Design a carrier for the control electronics under a drone's front cover, one per aircraft, 300 a year. It should come out with all the units on it.

It stands on four M3 posts at (±103, ±48) mm from its centre, 7.5 mm above the deck. The cover leaves 260 x 130 mm of room.

Units, held by adhesive tape, with y towards the tail:
- flight controller, 72 x 46, at (0, 34), on a 3 mm foam pad
- power module, 54 x 40, at (-68, 34)
- radio, 52 x 42, at (68, 34)
- CAN hub, 60 x 34, at (-58, -40)
- satellite receiver, 32 mm round foot, at (56, -26)

Together they weigh 270 g. The sockets of the first three face forward, and the hub's face aft. About twenty thin leads come up from the bay below, through a deck opening that spans x = ±90 and y = -24 to 68. The rotors shake everything, at about 30 to 66 Hz as they turn and at twice that as their two blades pass; moisture is likely.

At 270 g the load is small, even in a pull-up at twice the weight: about 5 N. A flat plate bears that. I choose 2 mm 5052-H32 sheet, laser-cut, bent up along its two long edges and anodised. Between the bends it stays flat, so the tape has a clean, even face.

A wholly flat plate, though, is too limber for the rotors' shaking. Over the 206 mm between its posts, a section of 120 x 2 mm (I = 80 mm⁴) gives about 31 N/mm against 0.22 kg of moving mass, so it swings at about 60 Hz, within the rotors' range, and most of all under the flight controller. So both long edges are turned up 10 mm above the face, on a plate 124 mm wide so that the units stay off the bends. That lifts the swing along the plate to about 250 Hz. The face still bends across, between the two edges, at about 230 Hz by itself, so together they come to about 170 Hz. That is above the blades' 132 Hz, which they reach only at full thrust, and the plate still fits under the cover.

The plate is 224 x 124 mm and 12 mm high, and its turned-up edges end in 6 mm corners. The bends, with 2 mm of inner radius, leave 116 mm of flat face, and the units take 114 mm of it. It holds every unit inside its edge, leaves the four screws free beside them, and fits under the cover. The screw holes are 3.4 mm, to take up small errors of the posts.

The leads need a way up near the sockets. A 36 x 30 mm hatch, centred at (0, -20), lies between the controller, the hub and the satellite receiver. Its aft 19 mm are above the deck's opening, so leads rise there and reach each socket with a short bend. Its corners have an 8 mm radius, kinder to the leads than sharp ones. But a bare 2 mm edge can chafe through them in this shaking. So a push-on rubber edge trim, about 120 mm long, is glued on all round before the leads go in. It has no steel core, so it follows the corners. With 2 mm of trim on each side, 32 x 26 mm stay open, which is enough. The trim is bought by the metre and isn't in the model below.

CAD program (build123d, mm):

```python
"""Electronics tray."""

from build123d import *

CLEAR = {3: 3.4, 4: 4.5, 5: 5.5, 6: 6.6}  # clearance holes
SHEET_T = 2
TRAY = (224, 124)
TRAY_EDGE, TRAY_EDGE_R = 10, 6  # the long edges stand this far above the face, against the rotors' shaking; corners at their ends
TRAY_SCREW = (103, 48)
TRAY_HOLE = (36, 30, -20)  # its edge gets a rubber trim, 2 mm thick
BASE = (Align.CENTER, Align.CENTER, Align.MIN)
MINUS = Mode.SUBTRACT


def both(half):
    """An outline from its +x half."""
    return [*half, *[(-p[0], *p[1:]) for p in reversed(half)]]


def corners(x, y, at=(0, 0)):
    return [(at[0] + i * x, at[1] + j * y) for i in (-1, 1) for j in (-1, 1)]


def shape(points, plane=Plane.XY):
    """A flat face through points (u, v) or (u, v, corner radius)."""
    area = sum(a[0] * b[1] - b[0] * a[1] for a, b in zip(points, [*points[1:], points[0]]))
    with BuildSketch(plane) as sketch:
        Polygon(*[p[:2] for p in (points if area > 0 else points[::-1])], align=None)
        for u, v, r in (p for p in points if len(p) > 2):
            fillet(sketch.vertices().sort_by_distance((u, v, 0))[0], r)
    return sketch.sketch


def rod(start, end, d, mode=Mode.ADD):
    """A cylinder from one point to another."""
    way = Vector(end) - Vector(start)
    with Locations(Plane(start, z_dir=way)):
        Cylinder(d / 2, way.length, align=BASE, mode=mode)


def bores(places, d, low=-200, high=200):
    """Holes along Z."""
    for x, y in places:
        rod((x, y, low), (x, y, high), d, MINUS)


def tray_outlines():
    """The bent sheet's section, as (y, z), and the hatch, as (x, y)."""
    w, l, y = TRAY_HOLE
    side, top = TRAY[1] / 2, SHEET_T + TRAY_EDGE
    bent = both([(side, 0, 2 * SHEET_T), (side, top), (side - SHEET_T, top), (side - SHEET_T, SHEET_T, SHEET_T)])
    return [bent, [(u, v, 8) for u, v in both([(w / 2, y - l / 2), (w / 2, y + l / 2)])]]


section, hole = tray_outlines()
with BuildPart() as part:
    extrude(shape(section, Plane.YZ), TRAY[0] / 2, both=True)
    fillet(part.edges().filter_by(Axis.Y).group_by(Axis.Z)[-1], TRAY_EDGE_R)
    extrude(shape(hole), SHEET_T, mode=MINUS)
    bores(corners(*TRAY_SCREW), CLEAR[3])

result = part.part
```
